People in a corridor should see a soft green light at each corner of the robot's base. Please design the window in front of the LEDs, 800 a year.

It sits in an opening in a 3 mm ABS cover that turns a right-angled corner with an outside radius of 62. The opening is 28.4 high, runs 52.2 along the flat on each side of the bend, and has semicircular ends. The window is bonded in.

A flexible LED strip, 10 wide and 2 thick, sticks to its inner face. Outside, a bumper leads the cover by 15, so anything less than that is sheltered. The surface is wiped daily with disinfectant.

The window must spread the light of separate LEDs and follow a bend. Opal acrylic does the first, and a strip of it can be bent hot over a form, so no mould is needed. It also bonds to ABS with solvent.

I cut it 28 high, which leaves 0.2 all round for the bond, with ends rounded to 14. The sheet is 5 thick and centred on the 3 mm cover, so it stands 1 mm proud on both faces. Its inside bend radius is therefore 58.

The smooth inner face takes the LED strip round the whole bend. Alcohol can craze bent acrylic, so the hospital's disinfectants must be tried on samples.

The part in FreeCAD (millimetres):

```python
"""Corner lens."""

import math
import FreeCAD as App
import Part
from FreeCAD import Vector

SKIN_T = 3
SHELL_R = 62
LENS_H = 28
LENS_LEG = 52
LENS_T = 5


def bent(leg, r, t, z):
    """Section at height z of a sheet t thick, bent about the origin; r is the radius of its middle."""
    inner = r - t / 2
    outer = r + t / 2
    c = math.sqrt(0.5)
    outer_bend = Part.Arc(Vector(0, -outer, z), Vector(outer * c, -outer * c, z), Vector(outer, 0, z))
    inner_bend = Part.Arc(Vector(inner, 0, z), Vector(inner * c, -inner * c, z), Vector(0, -inner, z))
    edges = [
        Part.makeLine(Vector(-leg, -outer, z), Vector(0, -outer, z)),
        outer_bend.toShape(),
        Part.makeLine(Vector(outer, 0, z), Vector(outer, leg, z)),
        Part.makeLine(Vector(outer, leg, z), Vector(inner, leg, z)),
        Part.makeLine(Vector(inner, leg, z), Vector(inner, 0, z)),
        inner_bend.toShape(),
        Part.makeLine(Vector(0, -inner, z), Vector(-leg, -inner, z)),
        Part.makeLine(Vector(-leg, -inner, z), Vector(-leg, -outer, z)),
    ]
    return Part.Face(Part.Wire(edges))


def lens_window():
    """A round-ended band round the rear right corner, about that corner's centre."""
    h = LENS_H / 2
    far = 2 * LENS_LEG
    end = Part.Arc(
        Vector(-LENS_LEG + h, -far, h),
        Vector(-LENS_LEG, -far, 0),
        Vector(-LENS_LEG + h, -far, -h),
    ).toShape()
    sides = Part.makePolygon([
        Vector(-LENS_LEG + h, -far, -h),
        Vector(far, -far, -h),
        Vector(far, -far, h),
        Vector(-LENS_LEG + h, -far, h),
    ])
    band = Part.Face(Part.Wire([end] + sides.Edges)).extrude(Vector(0, 2 * far, 0))
    return band.common(band.rotated(Vector(0, 0, 0), Vector(0, 0, 1), -90))


r = SHELL_R - SKIN_T / 2
lens = bent(2 * LENS_LEG, r, LENS_T, -LENS_H).extrude(Vector(0, 0, 2 * LENS_H))
lens = lens.common(lens_window()).removeSplitter()

result = lens
Part.show(result)
```
